- Carries both cutting motors of a robotic mower and hangs from two upright pins.
- Datum: the main motor's axis; x rearward, y to the right.
- Main motor, 60 W with about 13 W of heat: 16 mm pilot, four M3 on a 44 mm circle. A sealed cup over it takes three 3.5 mm screws at radius 40.
- Second motor at (−61, 137): 16 mm pilot, three M3 on a 30 mm circle.
- Pins at (−60, 66) and (28, 66): 10 mm shoulders with M6 ends.
- A plastic deck lies against the underside. Its M4 screws come up at (−33, −33), (31, −33), (7, 50) and (−61, 104); locating pegs stand at (−58, 20) and (34, 45).
- A root can push the deck with 170 N, 31 mm below the pins' shoulders.
- Wet grass below.
- 20,000 a year.

The motors need a firm common seat and somewhere for their heat to go. A plastic plate would do neither well, so this is aluminium sheet, 3 mm thick. Its 175 cm² or so draw heat from the main motor; the temperature is still to be tested.

The push on the deck loads a pin's foot with 170 N × 31 mm = 5.3 N m. The plate bends most at the rim of the pin's 10 mm shoulder, where the stress is about 6 × 5270 N mm / (π × 10 mm × (3 mm)²) = 112 MPa, against about 190 MPa at yield.

The outline is an L that joins the two motors and the pins. All holes are pierced at one station before blanking, so the positions of motors and pins depend on one tool. Pilot holes of 16.1 mm centre the motors. Four holes of 5.4 mm take clinched M4 nuts, since a thread cut in 3 mm of aluminium would be short. Two 5 mm holes fit the deck's pegs.

The part in FreeCAD (millimetres):

```python
"""Motor plate. Carries both motors and the float pins, metal on metal, and spreads the motors' heat over the deck.

The origin is on the main motor's axis, level with the blades' underside; z points up, and the plate lies from z = 19 to 22.
"""

import math

import FreeCAD as App
import Part
from FreeCAD import Vector

CLEAR = {2.9: 3.3, 3.5: 4.0, 3.9: 4.4, 4.8: 5.3}
CLINCH_HOLE = 5.4
CUTTER, EDGE = (-146, 28), (-207, 165)
DISH_Z = 19
MOTOR_Z = 22
CUTTER_PCD = 44
EDGE_PCD = 30
MOTOR_PILOT = 16
CUP_SCREW_R = 40
LIFT = (-162, 94)
LEG_X = 44


def polar(r, degrees, about=(0, 0)):
    return about[0] + r * math.cos(math.radians(degrees)), about[1] + r * math.sin(math.radians(degrees))


def ring_of(r, count, first=0, about=(0, 0)):
    return [polar(r, first + k * 360 / count, about) for k in range(count)]


def sides(corners, z=0.0):
    """A point and the direction of each side of an anticlockwise outline."""
    points = [Vector(c[0], c[1], z) for c in corners]
    return [(a, (b - a).normalize()) for a, b in zip(points, points[1:] + points[:1])]


def outline(corners, z=0.0):
    """The rounded outline at height z."""
    lines, arcs = sides(corners, z), []
    for k, (corner, w) in enumerate(lines):
        w0 = lines[k - 1][1]
        turn = w0.getAngle(w)
        r = corners[k][2]
        run = r * math.tan(turn / 2)
        arcs.append((corner - w0 * run, corner + (w - w0).normalize() * (r / math.cos(turn / 2) - r), corner + w * run))
    edges = []
    for arc, following in zip(arcs, arcs[1:] + arcs[:1]):
        edges += [Part.Arc(*arc).toShape(), Part.LineSegment(arc[2], following[0]).toShape()]
    return Part.Wire(edges)


def prism(corners, z0, z1):
    """An outline drawn from z0 to z1."""
    return Part.Face(outline(corners, z0)).extrude(Vector(0, 0, z1 - z0))


def rod(x, y, z0, z1, d):
    return Part.makeCylinder(d / 2, abs(z1 - z0), Vector(x, y, min(z0, z1)))


def lift_pair(reach):
    return [(LIFT[0] + s * reach, LIFT[1]) for s in (-1, 1)]


EDGE_AT = (EDGE[0] - CUTTER[0], EDGE[1] - CUTTER[1])
PINS_AT = [(x - CUTTER[0], y - CUTTER[1]) for x, y in lift_pair(LEG_X)]
CUP_SCREWS, CUTTER_SCREWS, EDGE_SCREWS = ring_of(CUP_SCREW_R, 3, 30), ring_of(CUTTER_PCD / 2, 4, 45), ring_of(EDGE_PCD / 2, 3, 90, EDGE_AT)
DECK_SCREWS, DECK_PEGS = [(-33, -33), (31, -33), (7, 50), (-61, 104)], [(-58, 20), (34, 45)]
MOTOR_PLATE_PLAN = [(-48, -48, 30), (46, -48, 30), (46, 84, 14), (-40, 84, 8), (-40, 160, 20), (-82, 160, 20), (-82, 30, 30)]
MOTOR_PLATE_HOLES = [*[(*p, 5) for p in DECK_PEGS], *[(*p, MOTOR_PILOT + 0.1) for p in ((0, 0), EDGE_AT)], *[(*p, 3.4) for p in CUTTER_SCREWS + EDGE_SCREWS],
                     *[(*p, CLEAR[3.5]) for p in CUP_SCREWS], *[(*p, 6.2) for p in PINS_AT], *[(*p, CLINCH_HOLE) for p in DECK_SCREWS]]

plate = prism(MOTOR_PLATE_PLAN, DISH_Z, MOTOR_Z)
plate = plate.cut([rod(x, y, DISH_Z, MOTOR_Z, d) for x, y, d in MOTOR_PLATE_HOLES])

result = plate
Part.show(result)
```
